The driving cup of a vineyard post driver. It sits in a hydraulic hammer and passes each blow to the top of the post.

Datum: hammer's lower face, on the hammer's axis.
- Guide bore 60.4 mm, 180 mm deep, with a 12 mm chamfer at its mouth.
- Piston: 6 kg, 52 mm across, 230 J, up to 1,200 blows a minute. Its stroke ends 160 mm above the datum. With the cup pushed home against the hammer's lower face, the struck end must stand 15 mm up into that stroke.
- A 16 mm pin crosses 30 mm beside the axis, 70 mm up. It retains the cup with 20 mm of free travel.
- Post tops up to 100 mm, sometimes off centre.
- Room below: 200 mm across, 200 mm deep.
- Soil, grit, rain. 25 a year.

Every blow is a stress wave, so I want tough steel and soft changes of section. I turn it from 42CrMo4 bar and harden and temper it to 42 HRC at the surface.

The piston arrives at √(2 × 230 / 6) = 8.8 m/s, which sends about 150 MPa through the 60 mm shank (41 MPa for each m/s, times the piston's share of 0.43 in the two areas). The shoulder would multiply that, so it has a 12 mm fillet, as large as the bore's chamfer clears.

The head is 130 mm across and 90 high. Its cup is 102 mm wide and 45 deep, with a flared mouth that finds an off-centre post. That leaves a 45 mm floor under the shank.

The pin's side comes within 22 mm of the axis. A flat milled at 21.5 mm lets it pass, and rounded run-outs of 10 mm radius end the 20 mm of travel without a sharp notch. The shank rises 175 mm above the shoulder, which puts its end 15 mm into the piston's stroke.

CAD program (CadQuery, mm):

```python
"""Bell. Driving cup; a pin across the flat of its shank keeps it in the hammer.

Z = 0 is the cup's mouth, with the shank upward: 90 mm below the hammer's lower face when the cup is pushed home, 110 mm when it hangs.
HAMMER_Z (that lower face) and BELL_PIN_Z are heights on the whole machine."""

import cadquery as cq

HAMMER_Z = 2570
BELL_D, BELL_BORE, BELL_CUP, BELL_H, BELL_SHANK, BELL_L, BELL_FLOAT = 130, 102, 45, 90, 60, 265, 20
BELL_FLAT = 21.5
BELL_RUN_OUT = 10
BELL_SHOULDER, BELL_FILLET, BELL_CUP_FILLET = 100, 12, 4  # every blow passes through these fillets
BELL_Z = HAMMER_Z - BELL_FLOAT - BELL_H
BELL_PIN_Z = 2640


def turned(*profile):
    """A round body from its half section of (radius, z)."""
    return cq.Workplane("XZ").polyline(profile).close().revolve(360, (0, 0), (0, 1))


def rim(radius, z):
    """Selects the round edge of this radius at height z."""
    return cq.selectors.BoxSelector((-radius - 1, -radius - 1, z - 1), (radius + 1, radius + 1, z + 1), boundingbox=True)


def bell_flat():
    """Centres of the two run-outs of the shank's flat; the bell hangs on its pin by the upper one."""
    pin = BELL_PIN_Z - BELL_Z
    return pin - BELL_FLOAT - 1, pin - 1.3


def bell_profile():
    """Outside of the bell, from the mouth to the struck end."""
    r, shoulder, shank = BELL_D / 2, BELL_SHOULDER / 2, BELL_SHANK / 2
    return [(r - 2, 0), (r, 2), (r, BELL_H - r + shoulder), (shoulder, BELL_H), (shank, BELL_H), (shank, BELL_L - 3), (shank - 3, BELL_L)]


def bell_cup():
    return [(BELL_BORE / 2 + 6, 0), (BELL_BORE / 2, 10), (BELL_BORE / 2, BELL_CUP)]


low, top = bell_flat()
flat = (
    cq.Workplane("YZ")
    .center(BELL_FLAT + BELL_RUN_OUT, (low + top) / 2)
    .slot2D(top - low + 2 * BELL_RUN_OUT, 2 * BELL_RUN_OUT, 90)
    .extrude(BELL_SHANK / 2, both=True)
)
bell = (
    turned(*bell_cup()[::-1], *bell_profile(), (0, BELL_L), (0, BELL_CUP))
    .edges(rim(BELL_SHANK / 2, BELL_H))
    .fillet(BELL_FILLET)
    .edges(rim(BELL_BORE / 2, BELL_CUP))
    .fillet(BELL_CUP_FILLET)
    .cut(flat)
)

result = bell
```
